- Covers the steel hub on a robot's shoulder shaft, and turns a position sensor one to one with the arm.
- Datum: the arm yoke's flat face, on the shaft's axis. All lengths run from there toward the motor.
- Hub: 22 mm across up to 2 mm, 13 up to 8, 10 up to 12.5. The tips of six M3 screws, on a 17 mm circle, stand out of its flange up to 3 mm.
- Shaft: 6 mm, with a flat 2.5 mm from its axis up to 19 mm, and round beyond.
- An M4 set screw sits at 4.5 mm, opposite the flat. Its outer end is 11.8 mm from the axis, and a key must reach it.
- Sensor gear: 14 teeth, module 1.25, 20 degrees, between 13.5 and 17.5 mm, its axis 17.5 mm away. Its 6 mm shaft goes on to 8 mm from the yoke.
- Fixed screw heads start at 22.6 mm.
- Load: the sensor's friction only. Ten a year.

With almost no load, the shape is all about clearances. It is one PETG print, 18 mm long, with the gear on top and 0.1 mm layers for the teeth.

The outside steps down because of the sensor's shaft, whose near side is 14.5 mm from the axis. The 30 mm step ends at 7 mm, 1 mm short of the shaft's end; beyond that the sleeve is 25 mm across and passes it by 2 mm. The last 5.5 mm are 14 teeth, wider than the mating gear, so small errors along the axis don't matter. A 36 mm square plate lies on the yoke.

The end bore has the shaft's flat with 0.1 mm of play, which alone would let the sleeve turn 3.6 degrees either way. The set screw stands out of the hub into a 4.2 mm hole. It makes sleeve and arm turn together, to about half a degree, and keeps the sleeve from sliding off. That hole leaves a ledge only 0.4 mm thick at the 30 mm step; it carries nothing.

CAD program (build123d, mm):

```python
"""Hub sleeve. Covers the pitch hub in three steps, and ends in the gear that turns the potentiometer. z = 0 lies on the yoke, and the motor is toward -z."""

import math
from build123d import *

X = Vector(1, 0, 0)
Z = Vector(0, 0, 1)
PLAY, LEAD = 0.3, 0.5
SHAFT_D = 6
SHAFT_FLAT = 2.5
MODULE = 1.25
BACKLASH = 0.25
PRESSURE_ANGLE = 20
PITCH_TEETH = (14, 14)
HUB_D = 22
HUB_FLANGE = 3
HUB_BOSS_D = 13
HUB_BOSS_L = 9
HUB_TAIL_D = 10
HUB_L = 13.5
HUB_SET_Z = 5.5
HUB_SINK = 1
SLEEVE_PLATE, SLEEVE_STEPS, SLEEVE_L = (36, 3.5), ((30, 7), (25, 12.5)), 18  # width or diameter, and length from the yoke


def at(point, way=Z, x_dir=None):
    """A place at a point, with its z along way."""
    return Location(Plane(point, x_dir=x_dir, z_dir=way))


def rod(d, start, way, length, end_d=None, mode=Mode.ADD):
    """A cylinder or cone from a point."""
    with Locations(at(start, way)):
        if end_d is None:
            Cylinder(d / 2, length, align=(Align.CENTER, Align.CENTER, Align.MIN), mode=mode)
        else:
            Cone(d / 2, end_d / 2, length, align=(Align.CENTER, Align.CENTER, Align.MIN), mode=mode)


def bore(d, start, way, depth, lead=0):
    """A hole from a point, with a lead-in chamfer or countersink at its mouth."""
    rod(d, start, way, depth, mode=Mode.SUBTRACT)
    if lead:
        rod(d + 2 * lead, start, way, lead, d, Mode.SUBTRACT)


def gear_outline(teeth):
    """Involute teeth, one of them on +x."""
    pitch_r = MODULE * teeth / 2
    base_r, tip_r, root_r = pitch_r * math.cos(math.radians(PRESSURE_ANGLE)), pitch_r + MODULE, pitch_r - 1.25 * MODULE
    involute = lambda r: math.tan(a := math.acos(min(base_r / r, 1))) - a
    half = lambda r: (math.pi * MODULE - BACKLASH) / 4 / pitch_r + involute(pitch_r) - involute(r)
    start_r = max(base_r, root_r)
    with BuildSketch() as outline:
        with BuildLine():
            for k in range(teeth):
                point = lambda r, side, n=k: (r * math.cos(a := 2 * math.pi * n / teeth + side * half(r)), r * math.sin(a))
                for side in (-1, 1):
                    ThreePointArc(*(point(r, side) for r in (start_r, (start_r + tip_r) / 2, tip_r)))
                    if start_r > root_r:
                        Line(point(root_r, side), point(start_r, side))
                Line(point(tip_r, -1), point(tip_r, 1))
                Line(point(root_r, 1), point(root_r, -1, k + 1))
        make_face()
    return outline.sketch


def flatted_outline(play=0):
    """The motor shaft's section, with its flat toward -x."""
    with BuildSketch() as outline:
        Circle(SHAFT_D / 2 + play)
        with Locations((-SHAFT_FLAT - play, 0)):
            Rectangle(SHAFT_D, 2 * SHAFT_D, align=(Align.MAX, Align.CENTER), mode=Mode.SUBTRACT)
    return outline.sketch


with BuildPart() as part:
    extrude(gear_outline(PITCH_TEETH[0]), -SLEEVE_L)
    with BuildSketch():
        RectangleRounded(SLEEVE_PLATE[0], SLEEVE_PLATE[0], 3)
    extrude(amount=-SLEEVE_PLATE[1])
    for d, length in SLEEVE_STEPS:
        rod(d, (0, 0, 0), -Z, length)
    bore(HUB_D + PLAY, (0, 0, 0), -Z, HUB_FLANGE + PLAY, LEAD)
    for d, length in ((HUB_BOSS_D, HUB_BOSS_L), (HUB_TAIL_D, HUB_L)):
        bore(d + PLAY, (0, 0, 0), -Z, length - HUB_SINK + PLAY)
    extrude(flatted_outline(PLAY / 3), -SLEEVE_L, mode=Mode.SUBTRACT)
    rod(SHAFT_D + 1.2, (0, 0, -SLEEVE_L), Z, LEAD, SHAFT_D + 0.2, Mode.SUBTRACT)
    bore(4.2, (0, 0, HUB_SINK - HUB_SET_Z), X, SLEEVE_PLATE[0])

result = part.part
```
